One small gear on a motor shaft drives two opposed racks, and through them the jaws of a gripper.

- Shaft: 5 mm, with a flat 2 mm from its centre over the last 6 mm. The flat's shoulder is z 0, and the shaft ends at z 6.
- Racks: module 0.5, 20° pressure angle, pitch lines 5 mm either side of the axis, teeth from z 1 to 6.5. They are lowered into mesh from above.
- The distance from axis to rack can't be adjusted and scatters by about 0.083 mm. The mesh must never bind.
- Above z 6.5 the jaws pass over.
- The gear passes a 22 mm hole on its way in.
- Torque 0.58 Nm at peak, all of it on one rack if a jaw jams; back and forth through 149° at up to 95 rpm, greased.
- Quantity: 500 a year.

A 5 mm pitch radius at module 0.5 gives 20 teeth. The root then stands 1.85 mm outside the bore, enough to cut a D-shaped hole that carries the torque on the shaft's flat. The bore is 0.05 mm over the shaft, for retaining compound.

The 6 mm face matches the flat and ends below the passing jaws. In a jam one rack puts 0.58/0.005 = 116 N on the teeth, so the gear is 42CrMo4: turned, broached, hobbed on its bore and hardened. Grinding is left out, since play is needed anyway.

The teeth are 0.07 mm thinner than nominal. That absorbs 0.07/(2 × tan 20°) = 0.096 mm of centre distance, more than the expected scatter. The cost is 0.07 mm of lost motion at each rack on reversal. A 0.6 mm chamfer on the upper tooth ends guides the racks in.

The part in FreeCAD (millimetres):

```python
"""Pinion."""

from math import acos, cos, pi, radians, sin, tan
import FreeCAD as App
import Part
from FreeCAD import Vector

MODULE, TEETH, PRESSURE_ANGLE = 0.5, 20, 20
BACKLASH = 0.07  # off the pinion's teeth: it takes up the scatter of the centre distance, which can't be set
PITCH_R = MODULE * TEETH / 2
TOOTH_PITCH = pi * MODULE
DEDENDUM = 1.25 * MODULE
TOOTH_LEAD = 0.6  # chamfer on the ends with which the teeth slide into mesh
PINION_FACE = 6
SHAFT_D = 5
SHAFT_FLAT = 2
BOND_GAP = 0.05  # on the diameter, for retaining compound

Z_AXIS = Vector(0, 0, 1)


def polar(radius, angle):
    return Vector(radius * cos(angle), radius * sin(angle), 0)


def spline(points):
    curve = Part.BSplineCurve()
    curve.interpolate(points)
    return curve.toShape()


base_r, root_r, tip_r = PITCH_R * cos(radians(PRESSURE_ANGLE)), PITCH_R - DEDENDUM, PITCH_R + MODULE

def involute(radius):
    angle = acos(base_r / radius)
    return tan(angle) - angle

half_base = (TOOTH_PITCH / 2 - BACKLASH) / (2 * PITCH_R) + involute(PITCH_R)
radii = [base_r + (tip_r - base_r) * (step / 5) ** 2 for step in range(6)]
flank = [polar(radius, half_base - involute(radius)) for radius in radii]
other_flank = [Vector(p.x, -p.y, 0) for p in flank]

# One tooth and the root arc that leads to the next
tooth = [
    Part.LineSegment(polar(root_r, -half_base), other_flank[0]).toShape(),
    spline(other_flank),
    Part.Arc(other_flank[-1], Vector(tip_r, 0, 0), flank[-1]).toShape(),
    spline(flank),
    Part.LineSegment(flank[0], polar(root_r, half_base)).toShape(),
    Part.Arc(
        polar(root_r, half_base),
        polar(root_r, pi / TEETH),
        polar(root_r, 2 * pi / TEETH - half_base),
    ).toShape(),
]
outline = [edge.rotated(Vector(), Z_AXIS, i * 360 / TEETH) for i in range(TEETH) for edge in tooth]
pinion = Part.Face(Part.Wire(outline)).extrude(Vector(0, 0, PINION_FACE))

# Lead-in for the racks
corner = Vector(tip_r, 0, PINION_FACE)
profile = Part.Face(Part.makePolygon([
    corner + Vector(-2 * TOOTH_LEAD, 0, TOOTH_LEAD),
    corner + Vector(TOOTH_LEAD, 0, -2 * TOOTH_LEAD),
    corner + Vector(TOOTH_LEAD, 0, TOOTH_LEAD),
    corner + Vector(-2 * TOOTH_LEAD, 0, TOOTH_LEAD),
]))
# Turned by half a tooth, so that the seam falls in a gap and splits no tooth
lead_in = profile.revolve(Vector(), Z_AXIS, 360).rotated(Vector(), Z_AXIS, 180 / TEETH)
pinion = pinion.cut(lead_in)

# D bore for the motor's flatted shaft
bore = Part.makeCylinder((SHAFT_D + BOND_GAP) / 2, PINION_FACE)
bore = bore.cut(Part.makeBox(SHAFT_D, 2 * SHAFT_D, PINION_FACE, Vector(SHAFT_FLAT + BOND_GAP / 2, -SHAFT_D, 0)))
pinion = pinion.cut(bore)

result = pinion
Part.show(result)
```
